A lift carriage is guided sideways by four small rollers on the webs of its mast. Welded masts vary, so each roller must be set in or out by 1 mm from its middle position and then held.

Datum: the roller's mid-plane, measured along the pin.

- Track roller: 8 mm bore, 15 mm wide.
- It sits in a pocket from −7.7 to 7.7 mm in the end of a 40 mm axle.
- Reamed holes on one line: 5.5 mm beyond −7.7, and 10.5 mm beyond 7.7, both open to the axle's surface 20 mm out.
- An M5 set screw reaches the larger hole at 13.5 mm.
- A bearing ring later slides over the axle, so the pin must stay below its surface.
- Setting is done from the larger hole with a screwdriver.
- Side load: 2.1 kN per roller. 1,200 a year.

Turning an eccentric is the simplest way to shift a roller inside a closed pocket. The pin's ends are round and in line; between them the 8 mm journal stands 1 mm off their axis. Half a turn therefore moves the roller 2 mm.

The steps let it go in from one side: 5.47 mm at the far end, then the journal, then 10.47 mm. Even off centre, the journal stays within the large end's outline, so it passes the larger hole.

At 36 mm long, the pin ends 2 mm below the axle's surface. A slot 1.5 mm wide and 2 mm deep takes the screwdriver, and the set screw bears on the large end.

The small end is weakest. It takes 1,050 N, and with the reaction 3 mm inside its hole the stress is 1,050 × 3 / 16 mm³ = about 200 MPa. Tempered 42CrMo4 bar carries that with room for shocks. The pin is turned in two set-ups, then journal and slot are milled.

The model, in CadQuery:

```python
"""Side roller pin. Turned by its slot to suit the mast, and locked, before the bearing ring goes over the axle."""

import cadquery as cq

SIDE_ROLLER = (24, 15, 8)
ECCENTRIC_ENDS = (5.5, 10.5)
ECCENTRIC_L = 36
THROW = 1
DRIVER_SLOT = (1.5, 2)

POCKET_W = SIDE_ROLLER[1] + 0.4

small, large = (d - 0.03 for d in ECCENTRIC_ENDS)
end = ECCENTRIC_L / 2

small_end = (
    cq.Workplane("XY", origin=(0, 0, -end))
    .circle(small / 2)
    .extrude(end - SIDE_ROLLER[1] / 2)
    .faces("<Z")
    .edges()
    .chamfer(0.5)
)

axle = (
    cq.Workplane("XY", origin=(THROW, 0, -SIDE_ROLLER[1] / 2))
    .circle(SIDE_ROLLER[2] / 2)
    .extrude((SIDE_ROLLER[1] + POCKET_W) / 2)
)

large_end = (
    cq.Workplane("XY", origin=(0, 0, POCKET_W / 2))
    .circle(large / 2)
    .extrude(end - POCKET_W / 2)
    .faces(">Z")
    .edges()
    .chamfer(0.5)
)

driver_slot = cq.Workplane("XY", origin=(0, 0, end)).box(
    2 * ECCENTRIC_ENDS[1], DRIVER_SLOT[0], 2 * DRIVER_SLOT[1]
)

pin = small_end.union(axle).union(large_end).cut(driver_slot)

result = pin
```
